Each end of a glass lifter's cup frame has a cross member that carries two suction cups; design that member. Measured from its middle, it is fixed to a steel sleeve over the central 60 mm, and the cups sit 430 mm out on either side. For narrower panes they move in to 330 or 230 mm. Each cup's holder is a sleeve 90 mm long with a 47 mm square bore. It slides with 1 mm of play a side and is held by a clamp screw from behind, whose 7 mm tip must find a hole at each position. If one vacuum circuit fails, a single cup loads the member with 2.98 kN across its length. Outdoor use; 400 a year.

With 1 mm of play in a 47 mm bore, the member must be 45 mm square. I take S355 square tube with a 5 mm wall, sawn to length and drilled. Bare, it would rust outdoors, so it is zinc-plated once the centre sleeve is welded on.

The worst bending is at the edge of the centre sleeve, 400 mm from the outer cup: 2.98 × 0.4 = 1.19 kNm. On the tube's 8.3 cm³ that is 143 MPa, and half as much with both circuits working. A solid bar would add weight far out on the boom, where it costs payload.

The tube is 960 mm long. A holder at 430 mm ends at 475, so it sits wholly on the tube with 5 mm to spare.

Six 7.5 mm holes, at 230, 330 and 430 mm on each side, take the clamp screws' tips. I drill them only through the rear wall, where the screws come in, and leave the opposite wall whole.

The model, in CadQuery:

```python
"""Crossbar."""

import cadquery as cq

DOG_HOLE = 7.5
CORNER = 2
CROSS_BAR = 45
CROSS_L = 960
CROSS_T = 5
CUP_STEP = 100
CUP_X = 430
SIDES = (-1, 1)


def square_tube(size, wall, length, corner=CORNER):
    """A length of hollow section."""
    r = corner * wall
    inside = size - 2 * wall
    bore = cq.Workplane("XY").box(inside, inside, length).edges("|Z").fillet(r - wall)
    return cq.Workplane("XY").box(size, size, length).edges("|Z").fillet(r).cut(bore)


dog_holes = (
    cq.Workplane("YZ")
    .pushPoints([(0, s * (CUP_X - k * CUP_STEP)) for s in SIDES for k in range(3)])
    .circle(DOG_HOLE / 2)
    .extrude(-CROSS_BAR)
)

bar = square_tube(CROSS_BAR, CROSS_T, CROSS_L).cut(dog_holes)

result = bar
```
